Two blades of one-hand pruning shears cross on this bolt, which carries up to 2,000 N across its axis, must not turn in the fixed blade, and must let a user take the blades apart with a single spanner on the nut. Measured from the plane where the blades touch, the fixed blade fills 3.2 mm on one side and has an 8.3 mm square hole with 1.2 mm corner radii; on the other side come the turning blade, 2.8 mm thick with an 8 mm bore, a wave washer that works at 0.23 mm, a 2 mm washer with a 5.75 mm square hole (0.6 mm corner radii) that the bolt must keep from turning, and an M5 lock nut up to 6.2 mm high. Wet sap and soil reach the joint, the head lies where hands brush past, and 400,000 are made a year.

A hard bearing on a tough core suits case-hardening steel 16MnCr5. The bolt is cold headed, which suits the volume and wants every step to get smaller away from the head.

- **Head:** 12 mm across and 2.6 mm high, with a rounded rim. It needs no drive, because the square neck holds the bolt.
- **Neck:** 8.2 mm square, 0.1 mm under the hole, so it slips in by hand. Its corners are cut to 10 mm round to clear the hole's radii.
- **Shoulder:** ground to 7.95 mm. It bears 2,000 ÷ (7.95 × 2.7) = 93 MPa. It ends 0.1 mm inside the turning blade, so the washers press on the blade and not on the bolt.
- **Second square:** 5.6 mm across flats; about 1 mm of it lies in the washer.
- **Thread:** M5, with its run-out finished 0.23 mm before the nut's face, which leaves room to take up wear.

Nickel plating resists the wet.

The part in CadQuery (millimetres):

```python
"""Pivot bolt."""

import math

import cadquery as cq

HOOK_T = 3.2
BLADE_T = 2.8
HEAD_D, DIMPLE_D = 12, 1.6
HEAD_H, HEAD_DOME = 2.6, 0.5
SQUARE_HOLE = 8.3
NECK_PLAY = 0.1
NECK_D = 10
NECK_Z = 0.2
BORE, BORE_PLAY, SHOULDER_END = 8, 0.05, 0.1 - BLADE_T
KEY = 5.6
KEY_D = 7.4
KEY_END = -4
THREAD = 5
BOLT_END = -11.6
SQUARE = SQUARE_HOLE - NECK_PLAY
SHOULDER_R = (BORE - BORE_PLAY) / 2
CROWN_Z = HOOK_T + HEAD_H
BOLT = [
    (0, BOLT_END, 0), (THREAD / 2 - 0.6, BOLT_END, 0), (THREAD / 2, BOLT_END + 0.6, 0), (THREAD / 2, KEY_END, 0), (KEY_D / 2, KEY_END, 0.2), (KEY_D / 2, SHOULDER_END, 0),
    (SHOULDER_R, SHOULDER_END, 0.1), (SHOULDER_R, NECK_Z, 0), (NECK_D / 2, NECK_Z + 0.5, 0), (NECK_D / 2, HOOK_T, 0),
    (HEAD_D / 2, HOOK_T, 0.2), (HEAD_D / 2, CROWN_Z - HEAD_DOME - 0.8, 0.5), (HEAD_D / 2 - 1, CROWN_Z - HEAD_DOME, 0.3),
    (2.8, CROWN_Z, 15), (DIMPLE_D / 2, CROWN_Z, 0), (0, CROWN_Z - 0.3, 0),
]
SQUARES = [(KEY, KEY_END, SHOULDER_END), (SQUARE, NECK_Z, HOOK_T)]  # (across flats, from z, to z)


def outline(corners):
    """Closed XZ profile through (x, z, radius) corners; the first and last stay sharp."""
    sketch = cq.Workplane("XZ").moveTo(*corners[0][:2])
    for before, corner, after in zip(corners, corners[1:], corners[2:]):
        point, radius = cq.Vector(*corner[:2]), corner[2]
        back = (cq.Vector(*before[:2]) - point).normalized()
        ahead = (cq.Vector(*after[:2]) - point).normalized()
        if radius:
            setback = radius / math.tan(back.getAngle(ahead) / 2)
            start, end = point + back * setback, point + ahead * setback
            sketch = sketch.lineTo(start.x, start.y).tangentArcPoint((end.x, end.y), relative=False)
        else:
            sketch = sketch.lineTo(point.x, point.y)
    return sketch.lineTo(*corners[-1][:2]).close()


bolt = outline(BOLT).revolve(360, (0, 0), (0, 1))
for flats, low, high in SQUARES:
    bolt = bolt.cut(
        cq.Workplane("XY").workplane(offset=low)
        .circle(HEAD_D / 2)
        .rect(flats, flats)
        .extrude(high - low)
    )

result = bolt
```
